This cap closes the tail of a snap-off knife, comes off by hand and helps to break the blade. Points are (right, forward) in mm from the tail on the centre line; heights are from the blade channel's middle.

- Joint with the handle: (-20, -4.5), (-7, 23), (14, 35), (30, 31). Carry on the handle's outline, 18 thick.
- Handle's tongue: 3 thick, centred 4 down, about 21 wide, back to 7.5. Its latch has a barb 7 wide and 0.7 high, holding face at 11, and finger ribs from 14 to 21, pressed from the back.
- Slider: stops on your joint face, 5.8 to 8.6 right.
- Soft thumb pad: moulded onto your front, in one piece with a 14.2 wide bridge over the joint, underside 6.2 up.
- Blade segment to snap: 18 x 0.5, 8 long (the first of a new blade 10.1), ends slanted 30°.
- Lanyard cord: 3 mm.

Quantity: 500,000 a year.

Everything that opens toward the handle is drawn the same way, so one slide in an ABS mould can form it: a hollow for the tongue, a second one that saves plastic, and the snapping slit between them, with walls of about 1.7 mm.

The slit is about 18.8 mm wide and tapers from 1.0 to 0.6 mm high, so an 18 x 0.5 mm blade enters freely. It is 8 mm deep with a floor slanted 30 degrees, so it takes one 8 mm segment, with the score near its mouth. The first segment of a new blade is 10.1 mm long, so its score stands 2.1 mm outside; the blade still breaks there, where the score weakens it.

In the back, a window catches the barb with 0.25 mm of play, which lets the latch click in spite of moulding scatter. An 11 mm wide notch lets a finger reach the ribs.

The front has a recess 1.1 mm deep for the soft pad, a duct that feeds the bridge, and a 12 mm wide ledge that carries it. The lanyard slot is 12 x 3.6 mm, drafted from the middle to both faces.

The part in FreeCAD (millimetres):

```python
"""End cap."""

import FreeCAD as App
import Part
from FreeCAD import Vector
from math import dist, radians, tan

SLANT = 30  # of the scores, the blade's ends and the cap's joint
RISE = tan(radians(SLANT))
PITCH = 8
TAIL_HALF, THINNING = 9, 0.015  # half the thickness at the tail and its fall per mm
ROUNDING = [(0, 0), (0.06, 0.42), (0.26, 0.75), (0.59, 0.94), (1, 1)]  # (inward, upward) from rim to face
BELLY = [(-17, 139.5, -10.4, 139.5), (-15.3, 133, -9.8, 133), (-14.3, 125, -9.3, 125), (-15.1, 118.5, -9.5, 118.5), (-16.1, 113, -9.8, 113),
         (-15.7, 104, -9.7, 104), (-15.6, 90, -9.7, 90), (-15.8, 72, -9.8, 72), (-16.7, 49, -10.4, 49), (-17.5, 28, -11, 28)]
TAIL = [(-17, 15, -10.8, 16), (-15.2, 7.8, -10, 10), (-10.5, 1.8, -7.8, 6.2), (-4, 0, -4, 5), (5, 2.7, 2.8, 7.2), (14.5, 9, 10, 12.5),
        (20, 15.8, 13.8, 18.5), (23, 24, 15, 25.5), (24.6, 33, 15.2, 33.5)]
SPINE = [(25.1, 46, 15, 46), (24.7, 66, 14.5, 66), (23.8, 86, 14, 86), (22.5, 103, 13.2, 103), (20.3, 122, 12, 122), (17.4, 140, 10.8, 140)]
FRONT = [(15.8, 151, 10.1, 149), (15, 156, 9.8, 151.8), (14, 159.7, 9.4, 153.4), (11.5, 161.6, 8.4, 154.3), (8.5, 158.6, 6.8, 154.3),
         (5, 156.5, 4.2, 154), (0, 156.3, 0, 153.8), (-7, 156.8, -6, 154), (-11.8, 155.3, -8.5, 153), (-15.2, 152, -9.8, 150.5), (-16.3, 146, -10.2, 145.5)]
JOINT_Y = 27  # where the cap's joint crosses the centre line
JOINT = [(30, 31.2), (14, JOINT_Y + 14 * RISE), (-7, JOINT_Y - 7 * RISE), (-20, -4.5)]
SEAM_R, DRAFT, SLIDE_DRAFT = 0.6, 1, 0.6
LANYARD_AT, LANYARD_L, LANYARD_W, LANYARD_TURN = (16.1, 20.8), 12, 3.6, 74
PAD = [(12.7, 29.6, 2.6), (-4.4, 19.5, 3), (-11.2, 2.9, 3.6), (8, 10.4, 4)]  # corners and their radii
PAD_SUNK = 1.1
HOLLOW = [(-15, 40), (-14.5, 13), (-10, 13), (-9.9, 6.5), (-6, 3.3), (1, 4), (11.4, 10), (11.6, 17.5), (14.6, 28.3), (21, 28.3), (21.3, 40)]
SPIGOT_Z, UPPER_Z = (-5.6, -2.4), (1.9, 5)  # the cap's two hollows
CAP_TAPER = tan(radians(SLIDE_DRAFT))
LATCH_W = 8
LATCH_Y = 11
LATCH_PLAY = 0.25
WINDOW_L, FINGER_Y, FINGER_W = 4.2, 13.5, 11  # the barb's window and the finger's notch in the cap's back
BRIDGE_Z, LEDGE_W, LEDGE_L = 6.2, 12, 2.6  # the bridge comes off with the cap and lets the slider out
LINK_W, LINK_H, LINK_Y = 4, 1.1, 19.5  # the duct that joins the bridge to the pad
SNAPPER_X, SNAPPER_Z, SNAPPER_L, SNAPPER_W = 3.4, -0.25, 18.8, 0.8  # the slit for snapping off a segment

UP = Vector(0, 0, 1)


def face(sunk):
    """The handle's flat front face, or a plane below it."""
    return App.Placement(Vector(0, 0, TAIL_HALF - sunk), App.Rotation(UP, Vector(0, THINNING, 1)))


def spline(points, parameters, tangent):
    """A cubic curve through points at given parameters, with one tangent for both ends."""
    second = points[0] + tangent * ((parameters[1] - parameters[0]) / 3)
    last_but_one = points[-1] - tangent * ((parameters[-1] - parameters[-2]) / 3)
    poles = [points[0], second, *points[1:-1], last_but_one, points[-1]]
    mults = [4] + [1] * (len(points) - 2) + [4]
    curve = Part.BSplineCurve()
    curve.buildFromPolesMultsKnots(poles, mults, parameters, False, 3)
    # shift the inner poles until the curve meets the points
    for _ in range(200):
        misses = [p - curve.value(u) for p, u in zip(points[1:-1], parameters[1:-1])]
        for i, miss in enumerate(misses, 3):
            curve.setPole(i, curve.getPole(i) + miss)
    return curve.toShape()


def shape():
    """The front half of handle and cap together, rounded from the rim to the flat face."""
    levels = []
    for inward, upward in ROUNDING:
        edges = []
        for rows in (BELLY, [BELLY[-1], *TAIL, *SPINE, *FRONT, BELLY[0]]):
            run = [0.0]
            for a, b in zip(rows, rows[1:]):
                run.append(run[-1] + dist(a[:2], b[:2]))
            plan = [(x + (fx - x) * inward, y + (fy - y) * inward) for x, y, fx, fy in rows]
            points = [Vector(x, y, upward * (TAIL_HALF - THINNING * y)) for x, y in plan]
            edges.append(spline(points, run, Vector(0, -1, upward * THINNING)))
        levels.append(Part.Wire(edges))
    return Part.makeLoft(levels, True, False, False, 8)


def extruded(corners, way):
    """A block on a polygon."""
    return Part.Face(Part.makePolygon([*corners, corners[0]])).extrude(way)


def prism(corners, radius=0, z=0, height=12):
    """An upright block on a polygon with rounded corners."""
    block = extruded([Vector(x, y, z) for x, y in corners], Vector(0, 0, height))
    if not radius:
        return block
    upright = [e for e in block.Edges if abs(e.tangentAt(e.FirstParameter).z) > 0.99]
    return block.makeFillet(radius, upright)


def flare(length, width, radius, height, draft):
    """An upright block with rounded corners that widens upward."""
    x, y = length / 2 - radius, width / 2 - radius
    top = radius + height * tan(radians(draft))

    def slab(u, v):
        section = [(-v - radius, 0), (v + radius, 0), (v + top, height), (-v - top, height)]
        return extruded([Vector(-u, s, z) for s, z in section], Vector(2 * u, 0, 0))

    parts = [slab(x, y)]
    if y > 1e-6:
        parts.append(slab(y, x).rotated(Vector(), UP, 90))
        ends = [(x, y, 0), (-x, y, 90), (-x, -y, 180), (x, -y, 270)]
    else:
        ends = [(x, 0, -90), (-x, 0, 90)]
    for end_x, end_y, turn in ends:
        cone = Part.makeCone(radius, top, height, Vector(), UP, 360 / len(ends))
        parts.append(cone.rotated(Vector(), UP, turn).translated(Vector(end_x, end_y, 0)))
    return parts[0].multiFuse(parts[1:]).removeSplitter()


def slide(x, y, z, width, height, length):
    """A block that runs from y toward the tail and narrows on all sides."""
    u, v = width / 2, height / 2
    less = length * CAP_TAPER
    return Part.makeWedge(
        x - u + less, y - length, z - v + less, z - v, x - u,
        x + u - less, y, z + v - less, z + v, x + u,
    )


def both_sides(front):
    """A whole body from its front half and the mirror image of that."""
    halves = front, front.mirror(Vector(), UP)
    faces = [f for half in halves for f in half.Faces if abs(f.CenterOfMass.z) > 0.01]
    shell = Part.makeShell(faces)
    shell.sewShape()
    return Part.makeSolid(shell)


def trimmed(half, cutter, radius):
    """Cuts half of the handle, and rounds the new edges on its outside."""
    def is_rim(edge):
        middle = Part.Vertex(edge.discretize(3)[1])
        return edge.BoundBox.ZMin > 1 and middle.distToShape(cutter)[0] < 0.01

    body = half.cut(cutter)
    return body.makeFillet(radius, [e for e in body.Edges if is_rim(e)])


def cap_room():
    """All that lies behind the cap's joint."""
    return prism([(-20, -20), (30, -20), *JOINT], 4, -12, 24)


def wedge(z0, z1):
    """A slab between two heights at the cap's joint, thinning toward the tail."""
    corners = [(y, z + way * (JOINT_Y - y) * CAP_TAPER) for y, z, way in ((0, z0, 1), (45, z0, 1), (45, z1, -1), (0, z1, -1))]
    return extruded([Vector(-40, y, z) for y, z in corners], Vector(80, 0, 0))


def hollow(z0, z1):
    """A room in the cap."""
    return prism(HOLLOW, 1, -10, 20).common(wedge(z0, z1))


def pad_block(sunk, proud):
    """The cap's pad, from below the cap's face to above it."""
    height = sunk + proud
    block = prism([p[:2] for p in PAD], height=height)
    for x, y, radius in PAD:
        middle = Vector(x, y, height / 2)
        corner = min(block.Edges, key=lambda e: e.CenterOfMass.distanceToPoint(middle))
        block = block.makeFillet(radius, [corner])
    block.Placement = face(sunk)
    return block


def link():
    """A well in the pad's recess, and the duct from there to the bridge."""
    well = pad_block(2.5, 0).common(
        Part.makeBox(LINK_W + 2, 20, 12, Vector(-(LINK_W + 2) / 2, LINK_Y, 0))
    )
    duct = slide(0, 30, BRIDGE_Z + 0.1 + (LINK_H + 0.1) / 2, LINK_W, LINK_H + 0.1, 29 - LINK_Y)
    return well, duct


def snapper():
    """The snapping slit: one segment deep, with its mouth and floor slanted like the scores."""
    floor_y = JOINT_Y - PITCH
    slit = slide(SNAPPER_X, 40, SNAPPER_Z, SNAPPER_L + 0.3, SNAPPER_W + 0.3, 30)
    return slit.common(
        prism([(-10, floor_y - 10 * RISE), (20, floor_y + 20 * RISE), (20, 60), (-10, 60)], 0, -12, 24)
    )


def cap_body():
    eye = (
        flare(LANYARD_L, LANYARD_W, LANYARD_W / 2, 10, 1.5 * DRAFT)
        .rotated(Vector(), UP, LANYARD_TURN)
        .translated(Vector(*LANYARD_AT, 0))
    )
    return both_sides(trimmed(shape().common(cap_room()), eye, SEAM_R))


def ledge():
    """The ledge under the bridge."""
    x = LEDGE_W / 2
    corners = [(u, JOINT_Y + v + u * RISE) for u, v in ((-x, -1), (x, -1), (x, LEDGE_L), (-x, LEDGE_L))]
    return prism(corners, 0, UPPER_Z[1] + 0.1, BRIDGE_Z - UPPER_Z[1] - 0.1)


def back_opening(y0, length, width, radius):
    """A rounded opening in the cap's back, widening outward."""
    return (
        flare(width, length, radius, 5, DRAFT)
        .rotated(Vector(), Vector(1, 0, 0), 180)
        .translated(Vector(0, y0 + length / 2, SPIGOT_Z[0] + 0.5))
    )


def make_cap():
    well, duct = link()
    return (
        cap_body()
        .fuse(ledge())
        .removeSplitter()
        .cut(snapper())
        .cut(hollow(*SPIGOT_Z))
        .cut(hollow(*UPPER_Z))
        .cut(duct)
        .cut(pad_block(PAD_SUNK, 1))
        .cut(well)
        # the barb's window, and the finger's notch round the ribs
        .cut(back_opening(LATCH_Y + LATCH_PLAY - WINDOW_L, WINDOW_L, LATCH_W + 1, 0.6))
        .cut(back_opening(FINGER_Y, JOINT_Y, FINGER_W, 1.5))
        .removeSplitter()
    )


result = make_cap()
Part.show(result)
```
